Each shin of a toy robot has a small blue panel that bridges the seam between two white ABS half shells.

- The window is 10.8 mm wide for its first 13 mm of height, then narrows to about 7 mm at 15.6 mm. The seam runs up its middle.
- The datum is a plane inside the shell. The shell's inner face lies roughly 0.8 mm in front of it and the outer face about 2.4 mm.
- The panel slides sideways into the first half shell at its open seam, before the second half shell closes.
- A small piece like this is a choking hazard, so a 70 N pull must not free it, even if a bond fails.
- It should stand slightly proud, with softened edges.
- Annual need: 200,000.

Since the panel must hold without relying on a bond, it gets a flange. This stands 1 mm out along both sides and the top, about 0.9 mm past the window's edge, and lies behind the shell's wall once the half shells close. The lower edge has none. Cement holds the panel in position; if it fails, the flange meets the shell after about 0.8 mm and can't pass.

Inward, the panel has no stop of its own. The shell is empty for about 10 mm behind the flange, so with cement alone a loose panel pushed in by 2.6 mm would leave the window, and could then come out through it edgewise: a choking hazard. The designer of the half shells is therefore asked for two ribs behind the flange in each half, 3 and 12 mm up the panel, 1.2 mm thick and 6 mm deep. They reach from the shell's wall to 5 mm from the seam, so that each backs 1.3 mm of the flange, and they start 1.2 mm behind the datum plane, which leaves the flange 0.2 mm of play. The flange slides in between wall and ribs, and a loose panel then stays in its window. This holds only with the ribs in both halves, so the panel isn't to be fitted in shells without them. The model below draws only the panel.

The body is 10.6 mm wide, leaving 0.1 mm a side. It rises 3.4 mm from the datum plane, about 1 mm proud of the shell, and its last millimetre is bevelled 0.8 mm inward so that no sharp edge shows.

Blue ABS is moulded in its final colour and takes the same cement as the shells. The back is cored out to leave a 1.5 mm face and walls of 1.4 mm at the back and 1.8 mm at the face, so the front doesn't sink.

CAD program (FreeCAD, mm):

```python
"""Shin panel."""

import math
import FreeCAD as App
import Part
from FreeCAD import Vector


def both(half):
    """A symmetric outline from its right half."""
    return [*half, *((-q[0], *q[1:]) for q in half[::-1] if q[0])]


SHIN_PANEL = both([(5.3, 0), (5.3, 13), (3.5, 15.5)])


def grown(points, by):
    """A polygon with its sides moved out."""
    p = [Vector(u, h, 0) for u, h in points]
    out = [Vector(b.y - a.y, a.x - b.x, 0).normalize() for a, b in zip(p, p[1:] + p[:1])]
    moved = [c + (m + n) * (by / (1 + m.dot(n))) for c, m, n in zip(p, out[-1:] + out, out)]
    return [(c.x, c.y) for c in moved]


def profile(points, z, r):
    """A polygon as a wire at height z, its corners rounded by r."""
    p = [Vector(u, h, z) for u, h in points]
    corners = []
    for before, corner, after in zip(p[-1:] + p, p, p[1:] + p[:1]):
        m = (before - corner).normalize()
        n = (after - corner).normalize()
        half = m.getAngle(n) / 2
        inward = (m + n).normalize()
        corners.append((
            corner + m * (r / math.tan(half)),
            corner + inward * (r / math.sin(half) - r),
            corner + n * (r / math.tan(half)),
        ))
    edges = []
    for a, b in zip(corners, corners[1:] + corners[:1]):
        edges.append(Part.LineSegment(a[2], b[0]).toShape())
        edges.append(Part.Arc(*b).toShape())
    return Part.Wire(edges)


def prism(points, v0, v1, r, lean=0):
    """A polygon drawn from v0 to v1 along z; its sides lean out by so many degrees."""
    first = profile(points, v0, r)
    if not lean:
        return Part.Face(first).extrude(Vector(0, 0, v1 - v0))
    last = profile(grown(points, abs(v1 - v0) * math.tan(math.radians(lean))), v1, r)
    return Part.makeLoft([first, last], True, True)


points = SHIN_PANEL
r = 1
side_high = 2.4
crown = 1
flange = 1
bevel = 0.8

slope = -math.degrees(math.atan2(bevel, crown))
panel = prism(points, 0, side_high, r)
panel = panel.fuse(prism(points, side_high, side_high + crown, r, slope)).removeSplitter()
rim = [(u, max(h, 0.5)) for u, h in grown(points, flange)]
panel = panel.fuse(prism(rim, -1, 0, r)).removeSplitter()
panel = panel.cut(prism(grown(points, -1.4), -1, side_high + crown - 1.5, r / 2, -8))

result = panel.removeSplitter()
Part.show(result)
```
